Toward its ends, the deck plate of a 20 t rail cart needs support between the last cross beam and the end beam. These bars run along the track beneath it.

- Gap to fill: 725 mm, from the cross beam's side face to the end beam's face; welded at both ends.
- Top level with the deck's underside.
- Worst load: one narrow bearer under a heavy mould, 120 kN at mid-span on a single bar.
- At one of the four places a gear case lies 200 mm below the deck's underside, and a plate stands 95 mm to one side of the bar's centreline.
- Dust and damp; no access for repainting inside.
- 400 a year.

120 kN in the middle of 725 mm makes 21.8 kN m. I choose S235 rectangular hollow section, 160 mm high, 120 wide and 12.5 thick. With its rounded corners it has a section modulus of about 237 cm³, so the stress is 92 MPa against a yield of 235.

A flat bar on edge could carry that too, but a bearer set down off-centre would tip it. The closed section resists the twist and offers the deck 70 mm of flat top between its corner radii.

At 160 mm high it stays 40 mm clear of the gear case, and its half width of 60 mm leaves 35 mm to the plate beside it. The inside can't be repainted, but walls of 12.5 mm can spare the little that rust takes. All it takes is a square saw cut at each end, at 725 mm.

The model, in OpenSCAD:

```openscad
// Long stringer.

$fn = 96;

GIRDER_END = 1800;
BEAM_SIZE = 200;
BEAM_PITCH = 650;
BEAM_X = [for (k = [0:3]) (k - 1.5) * BEAM_PITCH];
STRINGER_W = 120;
STRINGER_H = 160;
STRINGER_WALL = 12.5;
LONG_STRINGER_L = GIRDER_END - BEAM_X[3] - BEAM_SIZE / 2;
width = STRINGER_W;
height = STRINGER_H;
wall = STRINGER_WALL;
length = LONG_STRINGER_L;

module rounded_rectangle(w, h, r) {
    offset(r = r)
        square([w - 2 * r, h - 2 * r], center = true);
}

module tube() {
    rotate([90, 0, 90])
        linear_extrude(height = length, center = true)
            difference() {
                rounded_rectangle(width, height, 2 * wall);
                rounded_rectangle(width - 2 * wall, height - 2 * wall, wall);
            }
}

tube();
```
